- Job: guide a hydraulic cylinder's steel rod where it leaves the cylinder, so that the rod seal ahead of it runs true.
- Rod: ground, 34.94 mm, sliding 100 mm each way at about 21 to 24 mm/s.
- Housing: stainless, bore 39.00 mm, open at the rear, with a shoulder of 35.3 mm bore at the front.
- Oil holes open into the rod passage 32 mm behind that shoulder and must stay clear.
- Side load is light, because the rod's far end has its own guide.
- Wetted by mineral oil at up to 207 bar on all sides.
- It must not creep along the housing. 20 a year.

A hard rod sliding slowly in oil suits phosphor bronze, which won't score it. Pressure acts all round, so the wall can be thin: 2 mm between rod and housing.

The outside is 39.08 mm, a 0.08 press in the 39.00 bore, which stops it creeping without a screw or lip. Pressing closes the bore, so it is turned to 35.06 and ends near 35.00. That leaves about 0.06 mm on the rod.

Length is 30 mm, a standard size for this bore. It stops 2 mm short of the oil holes. Bore and outside are turned in one chucking so that they are concentric. All corners have 0.5 mm chamfers, which start the press and lead the rod in.

The part in FreeCAD (millimetres):

```python
"""Rod bush."""

import FreeCAD as App
import Part
from FreeCAD import Vector

ROD_D = 35
LEAD_IN = 0.5
BUSH_D, BUSH_L, BUSH_PRESS = 39, 30, 0.08  # ISO 4379, 35 x 39 x 30
BUSH_BORE = ROD_D + 0.06  # closes to the rod's size when pressed in


def groove(x, width, d_from, d_to):
    """Corners of a ring's half section in XY: here, the bush's wall."""
    return [
        Vector(x, d_from / 2, 0),
        Vector(x + width, d_from / 2, 0),
        Vector(x + width, d_to / 2, 0),
        Vector(x, d_to / 2, 0),
    ]


corners = groove(0, BUSH_L, BUSH_BORE, BUSH_D + BUSH_PRESS)

# Each corner gives way to two points, LEAD_IN along its sides
points = []
for i, corner in enumerate(corners):
    for neighbour in (corners[i - 1], corners[(i + 1) % len(corners)]):
        points.append(corner + (neighbour - corner).normalize() * LEAD_IN)

section = Part.Face(Part.makePolygon(points + [points[0]]))
bush = section.revolve(Vector(0, 0, 0), Vector(1, 0, 0), 360)

result = bush
Part.show(result)
```
